- Closes the battery bay under a toy quadcopter and carries the cell. It comes off for every charge.
- Datum: centre of the bay's mouth, z up into the bay, rear toward +y, in mm.
- Mouth: 37.6 x 54.6, corners cut by arcs of radius 30.1 about (±41.5, ±41.5). Roof at z 17.
- Rear wall: two slots at x ±8.5, 5.6 wide, 1.4 high, centred at z 2.2.
- Front: M2 insert at (0, -23.6), its face at z 3.1.
- Screw: M2 x 6, head 4.0 x 1.6, neck 1.5 x 2.6, retaining clip 4.0 x 0.4.
- Cell: 25 x 42 x 8, 41 to 43 long, 14 g; a foam pad behind it needs about 3.6, and another on the bay's roof presses it onto the door.
- Battery socket, 8 x 5.9 x 4, must stay put beside the cell.
- Toy rules: opens only with a tool, and the screw stays with the door.
- Must hold in falls of 1.5 m. 200,000 a year.

One screw and two tongues close this mouth. The tongues, 5 x 1 mm, reach 2 mm past the rear wall's inner face. At the front a 4.4 mm recess sinks the screw head onto a 1.0 mm floor with a 2.2 hole. The thread passes that hole, but the clip on the neck doesn't, so the screw stays.

A flat 0.7 mm plate would bow between screw and tongues: 37 x 0.7³ / 12 is only 1 mm⁴. The walls of the cell's tray, 6.1 tall, add 2 x 0.7 x 6.1³ / 12 = 26 mm⁴ even about their own middles. The tray is 25.6 wide and 45.5 long, for the cell and its pad.

I mould it in PP, which lets the socket's hook spring. A window under the 0.4 barb lets the mould's steel form it without a slide. Lengthwise the hook holds nothing: 6.5 mm of slide would take the socket clear of it. So two cross ribs, 0.7 thick and 1 mm tall, stand in the socket's channel: one with its face at y -8.15, just ahead of the socket, and one with its face at y 6.15, just behind the plug, which stands 6 mm out of the socket. That leaves the pair 0.3 of play. The plug can't be drawn out between the ribs, so the pair is unhooked and lifted out before it is pulled apart. The rim clears the mouth by 0.25 all round, and a notch takes a fingernail.

CAD program (build123d, mm):

```python
"""Battery door. A rimmed plate in the bay's mouth. The cell's tray stiffens it from the screw cup at the front to the two tongues at the rear."""

import math
from build123d import *

WALL = 0.7
DRAFT = 1.0
RIB = 0.7
RIB_DRAFT = 0.6
LEAD_IN = 0.3
ROOT_R = 0.3
ROTOR_OFFSET = 41.5
BAY_W, BAY_L, BAY_Z = 39.0, 56.0, 10.0
BAY_CORNER_R, BAY_EDGE_R = 29.4, 2.5
DOOR_T, DOOR_RIM_Z, DOOR_PLAY = 0.7, 12.7, 0.25
DOOR_SCREW_Y = -23.6
DOOR_RECESS_D = 4.4
DOOR_CLEAR_D = 2.2
CUP_T = 1.0
TONGUE_X, TONGUE_W, TONGUE_T, TONGUE_L = 8.5, 5.0, 1.0, 2.0  # they reach this far past the wall's inner face
NOTCH_X, NOTCH_W, NOTCH_L = 8.5, 8.0, 2.0  # for a fingernail
CELL_W = 25.0
CELL_PLAY = 0.3
CELL_FRONT_Y = -19.4
TRAY_X, TRAY_BACK_Y, TRAY_TOP_Z = CELL_W / 2 + CELL_PLAY, BAY_L / 2 - 2 * WALL - DOOR_PLAY - 0.2, 16.8
CELL_PORT_X = TRAY_X + RIB + 0.15  # the battery socket snaps in between the tray and a hook on the door's rim
HOOK_L, HOOK_BARB, HOOK_WINDOW_W = 5.0, 0.4, 1.5
CELL_SOCKET = (5.9, 8.0, 4.0)
CELL_PLUG_OUT, STOP_H, STOP_PLAY = 6.0, 1.0, 0.15  # a cross rib at each end keeps the socket and its plug from sliding
ROTORS = {"front left": (1, -1), "front right": (-1, -1), "rear right": (-1, 1), "rear left": (1, 1)}
DUCTS = [Location((x * ROTOR_OFFSET, y * ROTOR_OFFSET, 0), (0, 0, math.degrees(math.atan2(y, x))))
         for x, y in ROTORS.values()]
ON_BASE = (Align.CENTER, Align.CENTER, Align.MIN)


def tan(degrees):
    return math.tan(math.radians(degrees))


def level(z, facing=1):
    """A level sketch plane that faces up (1) or down (-1)."""
    return Plane((0, 0, z), x_dir=(1, 0, 0), z_dir=(0, 0, facing))


def fence(width, length, tip_z, root_z):
    """Four drafted ribs round a room that has this size at their root."""
    grow = abs(root_z - tip_z) * tan(RIB_DRAFT)
    with BuildPart() as body:
        with BuildSketch(level(root_z, tip_z - root_z)):
            RectangleRounded(width + 2 * RIB + 4 * grow, length + 2 * RIB + 4 * grow, RIB + ROOT_R)
        extrude(amount=abs(tip_z - root_z), taper=RIB_DRAFT)
        with BuildSketch(level(root_z, tip_z - root_z)):
            RectangleRounded(width, length, ROOT_R)
        extrude(amount=abs(tip_z - root_z), taper=-RIB_DRAFT, mode=Mode.SUBTRACT)
    return body.part


def bay_plan(grow):
    """The outline of the battery bay at its mouth; its corners are cut by arcs about the rotor axes."""
    with BuildSketch() as plan:
        Rectangle(BAY_W + 2 * grow, BAY_L + 2 * grow)
        with Locations(*DUCTS):
            Circle(BAY_CORNER_R - grow, mode=Mode.SUBTRACT)
        fillet(plan.vertices(), BAY_EDGE_R + grow)
    return plan.sketch


def socket_hook():
    """On the door's rim, with its barb over the battery socket."""
    face, back, catch = CELL_PORT_X + CELL_SOCKET[2], BAY_W / 2 - WALL - DOOR_PLAY - 0.1, DOOR_T + CELL_SOCKET[0] + 0.1
    with BuildPart() as hook:
        with BuildSketch(Plane.XZ.offset(CELL_SOCKET[1] / 2)):
            Polygon((face + 0.07, DOOR_T), (back, DOOR_T), (back - 0.1, catch + 1.3), (face + 0.05, catch + 1.3),
                    (face - HOOK_BARB, catch + 0.4), (face - HOOK_BARB, catch), (face, catch), align=None)
        extrude(amount=HOOK_L / 2, both=True)
    return hook.part


def hook_window():
    """The way through the door for the steel that forms the hook's barb."""
    face, catch = CELL_PORT_X + CELL_SOCKET[2], DOOR_T + CELL_SOCKET[0] + 0.1
    with BuildPart() as window:
        with BuildSketch(Plane.XZ.offset(CELL_SOCKET[1] / 2)):
            Polygon((face - HOOK_WINDOW_W, 0), (face + 0.08, 0), (face + 0.07, DOOR_T), (face, catch), (face - HOOK_WINDOW_W + 0.4, catch), align=None)
        extrude(amount=HOOK_L / 2, both=True)
    return window.part


outer, inner = bay_plan(-WALL - DOOR_PLAY), bay_plan(-2 * WALL - DOOR_PLAY - 0.1)
height, tray_h, edge_y = DOOR_RIM_Z - BAY_Z, TRAY_TOP_Z - BAY_Z, BAY_L / 2 - WALL - DOOR_PLAY
tray = fence(2 * TRAY_X, TRAY_BACK_Y - CELL_FRONT_Y, tray_h, DOOR_T)
hook, window = socket_hook(), hook_window()
with BuildPart() as door:
    add(outer.faces()[0])
    extrude(amount=height, taper=DRAFT)
    with BuildSketch(level(height)):
        add(inner)
        with Locations((0, CELL_FRONT_Y - 0.3)):
            Rectangle(DOOR_RECESS_D + 2 * WALL, BAY_L / 2, align=(Align.CENTER, Align.MAX), mode=Mode.SUBTRACT)
    extrude(amount=DOOR_T - height, mode=Mode.SUBTRACT)
    fillet(door.edges().filter_by_position(Axis.Z, DOOR_T - 0.01, DOOR_T + 0.01), ROOT_R)
    with Locations((0, (CELL_FRONT_Y + TRAY_BACK_Y) / 2)):
        add(tray)
    add(window, mode=Mode.SUBTRACT)
    add(hook)
    with BuildSketch(level(DOOR_T / 2)):
        with Locations(*[(CELL_PORT_X + CELL_SOCKET[2] / 2, y)
                         for y in (-CELL_SOCKET[1] - STOP_PLAY - RIB / 2, CELL_PLUG_OUT + STOP_PLAY + RIB / 2)]):
            Rectangle(CELL_SOCKET[2] + 1, RIB)  # the ends run into the tray's wall and the rim
    extrude(amount=DOOR_T / 2 + STOP_H, taper=RIB_DRAFT)
    with BuildSketch(level(height - TONGUE_T)):
        with GridLocations(2 * TONGUE_X, 0, 2, 1), Locations((0, edge_y - WALL / 2)):
            RectangleRounded(TONGUE_W, WALL / 2 + DOOR_PLAY + TONGUE_L, LEAD_IN, align=(Align.CENTER, Align.MIN))
    extrude(amount=TONGUE_T)
    chamfer(door.edges().group_by(Axis.Y)[-1].filter_by(Axis.X), 0.2)
    with BuildSketch():
        with Locations((NOTCH_X, -edge_y)):
            RectangleRounded(NOTCH_W, 2 * NOTCH_L, 1)
    extrude(amount=height, mode=Mode.SUBTRACT)
    with Locations((0, DOOR_SCREW_Y)):
        Cylinder(DOOR_RECESS_D / 2, height - CUP_T, align=ON_BASE, mode=Mode.SUBTRACT)
        Cylinder(DOOR_CLEAR_D / 2, height, align=ON_BASE, mode=Mode.SUBTRACT)

result = door.part
```
